A surge arrester's column is pressed together by disc springs, whose edges would weld if they carried a surge. Two of these conductors, linked from opposite sides, must lead the current round them.

Needed:
- 10 kA surges, shared by the two, with well under 0.6 V of resistive drop across the springs.
- Each is clamped at both ends of the spring pack under 7.4 kN, between hardened washers (32 mm outside, 22 bore) and flat aluminium faces.
- The fitted pack is 11.4 mm high. One end of the partner, 0.5 mm thick, also lies inside each conductor, so its inner faces stand 11.9 mm apart.
- It follows the springs 1.0 mm up to free and 0.4 mm down to flat.
- Beside the pack it has a bay 20 mm wide, reaching 20 mm from the axis, with 3.5 mm corners.
- 40,000 a year.

Soft ETP copper, 0.5 mm thick, conducts well and bends easily. It is blanked in one stroke, folded, then tinned because it lies on aluminium.

Each end is a ring pad, 31.5 mm across with a 22 mm bore to match the washers. Its 400 mm² take the clamp force at about 18.5 MPa. A strap 13 mm wide joins the pads, with 1 mm fillets at its roots. Its 15.6 mm length has about 41 microohms, so half of 10 kA drops 0.21 V.

A straight strap could not follow the springs. This one bows out into a back and two arms sloped at 15 degrees, with four bends of 0.5 mm inside radius, and the arms swing as the height changes. The back reaches 18.6 mm from the axis. As fitted, that leaves 1.4 mm to the bay's wall at the middle and 0.3 mm at the strap's edges.

CAD program (build123d, mm):

```python
"""Shunt. Two ring pads on one strap, bowed into a back and two arms, which swing to follow the springs from free to flat."""

from math import radians, tan
from build123d import *

SPRING_D = 31.5
SPRING_T = 1.75
SPRING_FREE = 2.45
SPRING_SQUEEZE = 0.5
SPRING_H = SPRING_FREE - SPRING_SQUEEZE
WASHER_D, WASHER_BORE, WASHER_T = 32, 22, 2
PACK_H = 2 * (WASHER_T + SPRING_T + SPRING_H)
SHUNT_T, STRAP_W, STRAP_FILLET = 0.5, 13, 1
BEND_X, BEND_R, BOW_X, ARM_ANGLE = WASHER_D / 2 + 0.1, 0.5, 18.6, 15
SHUNT_H = PACK_H + 3 * SHUNT_T

middle_r, rise = BEND_R + SHUNT_T / 2, (SHUNT_H - SHUNT_T) / 2
knee, back = BEND_X + middle_r * tan(radians(ARM_ANGLE / 2)), BOW_X - SHUNT_T / 2
elbow = rise - (back - knee) * tan(radians(ARM_ANGLE))
with BuildPart() as shunt:
    with BuildSketch(Plane.XY, Plane.XY.offset(2 * rise)) as pad:
        Circle(SPRING_D / 2)
        Rectangle(BEND_X, STRAP_W, align=(Align.MIN, Align.CENTER))
        fillet(pad.vertices().filter_by_position(Axis.X, 0, SPRING_D / 2), STRAP_FILLET)
        Circle(WASHER_BORE / 2, mode=Mode.SUBTRACT)
    extrude(amount=SHUNT_T)
    with BuildSketch(Plane.XZ.shift_origin((0, 0, SHUNT_H / 2))):
        with BuildLine():
            FilletPolyline((SPRING_D / 2, -rise), (knee, -rise), (back, -elbow), (back, elbow),
                           (knee, rise), (SPRING_D / 2, rise), radius=middle_r)
        trace(line_width=SHUNT_T)
    extrude(amount=STRAP_W / 2, both=True)

result = shunt.part
```
